This part measures the seed. It shuttles 25 mm under a hopper block, takes three doses of about 150 mm³ from the ports and drops them into three outlets.

Datum: the middle outlet, x along the stroke, cylinder rod out. Outlets are 16 mm across, at -100, 0 and 100. Each port is 14 mm long and lies 25 mm toward the cylinder from its outlet. A brush 8 mm wide in the channel's roof wipes the part, its middle 8 mm from the port's toward the outlet. The acetal channel is 50.4 mm wide, 3.15 mm high, and runs from x = -204 to 132. Its end toward the cylinder is open through a notch 16 mm wide, in the middle. A 6 mm clevis pin stands at x = -211, in a fork 6 mm wide, and may be 1.5 mm off to either side. Washers 15 mm across, at x = -135 and 70 and 30.5 mm each side, hold the part up in the channel. Unpinned and pushed 14 mm further, it must drop out for cleaning.

The cylinder pushes with 120 N. Seed is 0.5 to 2 mm, and there is no lubricant. 20 a year.

The dose is a hole's volume. In 3 mm plate, which leaves 0.15 mm of play in the channel, an 8 mm pocket holds 151 mm³. Between port and outlet lie 10 mm of land, half of it under the brush, so a pocket is shut off from one before it meets the other.

I use stainless 304: it is clean with seed and wears well on dry acetal. The outline is laser-cut, the pockets are reamed, and both faces are ground flat because they seal the ports.

The body is 50 mm wide, from x = -174 to 118, and covers every port at both ends of the stroke. A 15 mm tongue reaches into the fork. Its eye is a cross slot, 6.2 × 9.2 mm, which lets the pin stand 1.5 mm off. The metal beside it carries at most 120 / (5.8 × 3) = 7 MPa.

The washers overlap each edge by 2 mm. Four round notches, 3 mm deep, lie 14 mm short of them. Pushed that far, the plate falls free.

CAD program (CadQuery, mm):

```python
"""Slide."""

import cadquery as cq

POT_PITCH = 100
OUTLETS = (-POT_PITCH, 0, POT_PITCH)
STROKE = 25
SLIDE_W, SLIDE_T, SLIDE_FROM, SLIDE_TO, SLIDE_R, TONGUE_W, POCKET_D = 50, 3, -174, 118, 6, 15, 8  # for seed up to 2.5 across
SLIDE_EYE, SLIDE_FLOAT = 6.2, 1.5  # the clevis pin floats so far each way across the slide
KEEPERS = [(x, s * 30.5) for x in (-135, 70) for s in (-1, 1)]  # washers that keep the slide in the lifted block, as its floor
KEEPER_D = 15
RELEASE = 14  # unpinned and pushed so far past the outlets, the slide's notches clear the keepers
NOSE_X = -286
ROD_TIP = 38 + STROKE
CLEVIS_PIN_X = NOSE_X + ROD_TIP + 12  # ISO 8140 clevis

tongue = (
    cq.Workplane("XY")
    .pushPoints([(SLIDE_FROM, 0)])
    .slot2D(2 * (SLIDE_FROM - CLEVIS_PIN_X) + TONGUE_W, TONGUE_W)
    .extrude(SLIDE_T)
)

result = (
    cq.Workplane("XY")
    .box(SLIDE_TO - SLIDE_FROM, SLIDE_W, SLIDE_T, centered=(True, True, False))
    .translate(((SLIDE_FROM + SLIDE_TO) / 2, 0, 0))
    .edges("|Z")
    .fillet(SLIDE_R)
    .union(tongue)
    .edges("|Z")
    .edges(
        cq.selectors.BoxSelector(
            (SLIDE_FROM - 1, -TONGUE_W / 2 - 1, 0),
            (SLIDE_FROM + 1, TONGUE_W / 2 + 1, SLIDE_T),
        )
    )
    .fillet(SLIDE_R / 2)
    .pushPoints([(x - RELEASE, y) for x, y in KEEPERS])
    .circle(KEEPER_D / 2 + 1)
    .cutBlind(SLIDE_T)
    .pushPoints([(CLEVIS_PIN_X, 0)])
    .slot2D(2 * SLIDE_FLOAT + SLIDE_EYE, SLIDE_EYE, 90)
    .cutBlind(SLIDE_T)
    .pushPoints([(x, 0) for x in OUTLETS])
    .circle(POCKET_D / 2)
    .cutBlind(SLIDE_T)
)
```
